Two of a 440 g quadcopter's four rotors turn clockwise seen from above, and this propeller lifts at those corners: 1.08 N in hover at about 4,700 rpm and 1.64 N at 5,800 rpm, with 24.7 mN m of torque. Heights count from the arm's joint plane: the 2.99 mm shaft ends at 33.5 mm and has a 1.5 mm cross hole at 26.7 mm for a 1.4 x 8 mm screw, a collar below ends at 23.6 mm, and the arm's tower ends at 25 mm around a 10.7 mm hole. A nose cap sits on top at 37 mm with a 10.5 mm spigot and two snap fingers, 3 mm wide, that catch 4.7 mm below that face; the next rotor's axis is 245 mm away, a guard rail's inner edge lies at 109.7 mm radius, and owners will hit grass and furniture with the 60,000 made each year.

Hover time depends on a large disc, so I use 190 mm, which leaves 14.7 mm to the guard rail in plan and 55 mm to an equal neighbour. The two blades are widest, 24 mm, at half radius. Their pitch falls from about 37° at the hub to 8° at the tip, because the tip moves faster. Thickness falls from about 2.5 to 1 mm, and the edges are left 0.9 mm blunt, so that they chip less on furniture.

ABS is moulded in a tool parted along the blades' edges. The cross hole lies across the tool's draw, so a stepped drill of 1.1, 1.5 and 2.9 mm cuts it afterwards, from the side of the screw's head. The cross screw carries the torque as 24.7 / 3 = 8.2 N on each side of the shaft.

A 9.2 mm neck dips into the tower's hole and ends 0.5 mm above the collar. The hub is cored, but for a rib that ties the blade roots together. The rib's raised ends clock the cap, and two slots from below form the ledges for its fingers.

The part in CadQuery (millimetres):

```python
"""Propeller CW."""

import math
import cadquery as cq

DRAFT = 0.6
GAP, RUN = 0.1, 0.3  # between mouldings that nest, and that move
SHAFT_D = 3
SHAFT_Z = (-15, 33.5)
CROSS_Z, CROSS_D, CROSS_SEAT = 26.7, 1.5, 3.5
HUB_R, HUB_Z, NECK_R, NECK_Z = 6.7, (28.5, 37), 4.6, 24.1
BLADE = (  # radius, chord, pitch angle, thickness, height and lead of the chord's middle
    (4, 7, 38, 2.6, 33.3, 0), (13, 10.5, 34, 2.3, 34, 0.6), (24, 16.5, 27, 1.9, 34.7, 0.6), (36, 22, 21, 1.7, 35.2, -0.4), (48, 24, 16.5, 1.5, 36.2, -1),
    (62, 22.5, 13.5, 1.4, 37.8, -0.8), (76, 19.5, 10.5, 1.2, 39.9, -0.3), (86, 16.5, 8.5, 1.1, 41.6, 0), (92, 12.5, 8, 1.1, 42.6, 0), (95, 6, 8, 1, 43.1, 0))
BLADE_EDGE, CAMBER = 0.9, 0.05  # the edges are blunt
CAP_SEAT_R, CAP_SPIGOT, CAP_FINGER, CAP_LEDGE, CAP_BARB = 5.3, 1.5, (3, 0.9, 6.2), 4.7, 0.35  # its two fingers (wide, thick, long) snap under ledges in the hub


def taper(root, tip, draft=DRAFT):
    return abs(tip - root) * math.tan(math.radians(draft))


def rib(length, width, root, tip):
    """A drafted rib or blade of steel, with these sizes at its tip."""
    g = 2 * taper(root, tip)
    return (
        cq.Workplane("XY", origin=(0, 0, root))
        .rect(length + g, width + g)
        .workplane(offset=tip - root)
        .rect(length, width)
        .loft(ruled=True)
    )


def prism(points, plane, start, end):
    """A polygon of the plane, extruded between two offsets."""
    return cq.Workplane(plane).workplane(offset=start).polyline(points).close().extrude(end - start)


def turned(points):
    """A polygon of (radius, height), revolved about z."""
    return cq.Workplane("XZ").polyline(points).close().revolve(360, (0, 0, 0), (0, 1, 0))


def blade_section(r, chord, pitch, thick, z, lead, hand):
    """A cambered section; the leading edge lies toward +y for hand 1."""
    c, s = math.cos(math.radians(pitch)), math.sin(math.radians(pitch))
    at = lambda u, up: cq.Vector(r, hand * (u * chord * c + lead), z + u * chord * s + up)
    bulge, edge = CAMBER * chord / c, BLADE_EDGE / 2 / c
    return cq.Wire.assembleEdges([
        cq.Edge.makeSpline([at(-0.5, edge), at(0.08, bulge + thick / 2 / c), at(0.5, edge)], parameters=[0, 0.58, 1]),
        cq.Edge.makeLine(at(0.5, edge), at(0.5, -edge)),
        cq.Edge.makeSpline([at(0.5, -edge), at(0.08, bulge - thick / 2 / c), at(-0.5, -edge)], parameters=[0, 0.42, 1]),
        cq.Edge.makeLine(at(-0.5, -edge), at(-0.5, edge))])


def blade(hand):
    return cq.Workplane(obj=cq.Solid.makeLoft([blade_section(*row, hand) for row in BLADE]))


def cross_hole():
    """For the cross screw: its head's seat, its clearance and, beyond the shaft, its pilot."""
    steps = [(0, -NECK_R - 1), (1.45, -NECK_R - 1), (1.45, -CROSS_SEAT), (CROSS_D / 2, -CROSS_SEAT), (CROSS_D / 2, 0), (0.55, 0), (0.55, NECK_R + 1), (0, NECK_R + 1)]
    return turned(steps).rotate((0, 0, 0), (1, 0, 0), -90).translate((0, 0, CROSS_Z))


def hub_pocket():
    """It cores the hub, but for a rib that ties the two blades' roots together. The rib's raised ends clock the cap."""
    top, floor = HUB_Z[1], HUB_Z[0] + 2
    boss = top - CAP_SPIGOT - RUN
    pocket = turned([(0, boss), (2.8, boss), (2.9, floor), (CAP_SEAT_R - 0.04, floor), (CAP_SEAT_R + 0.04, top), (0, top)])
    key = [(-0.7, floor), (0.7, floor), (0.68, top - 0.8), (0.3, top - 0.3), (-0.3, top - 0.3), (-0.68, top - 0.8)]
    pocket = pocket.cut(rib(2 * HUB_R, 1.4, floor, boss))
    for s in (1, -1):
        pocket = pocket.cut(prism(key, "YZ", s * (CAP_SEAT_R - 1.2), s * HUB_R))
    return pocket


def hub_slots():
    """Two slots from below leave the ledges for the cap's barbs."""
    low, ledge, r, half = HUB_Z[0], HUB_Z[1] - CAP_LEDGE, CAP_SEAT_R + CAP_BARB + GAP, CAP_FINGER[0] / 2 + 0.5
    ring = turned([(NECK_R + 0.15, low - 0.1), (r + 0.04, low - 0.1), (r, ledge), (NECK_R + 0.2, ledge)])
    return ring.intersect(rib(2 * half, 2 * HUB_R, low - 0.1, ledge))


def hub_bore():
    r, floor = SHAFT_D / 2 + 0.02, SHAFT_Z[1] + 0.3
    return turned([(0, NECK_Z), (r + 0.45, NECK_Z), (r + taper(NECK_Z, floor - 3), NECK_Z + 0.4), (r, floor - 3), (r, floor), (0, floor)])


hand = -1

(low, top), waist = HUB_Z, BLADE[0][4]
hub = turned([(0, NECK_Z), (NECK_R - 0.08, NECK_Z), (NECK_R, low), (HUB_R - 0.2, low), (HUB_R - 0.02, low + 0.3), (HUB_R + 0.06, waist), (HUB_R, top), (0, top)])
result = (
    hub
    .union(blade(hand))
    .union(blade(hand).rotate((0, 0, 0), (0, 0, 1), 180))
    .cut(hub_pocket())
    .cut(hub_slots())
    .cut(hub_bore())
    .cut(cross_hole())
)
```
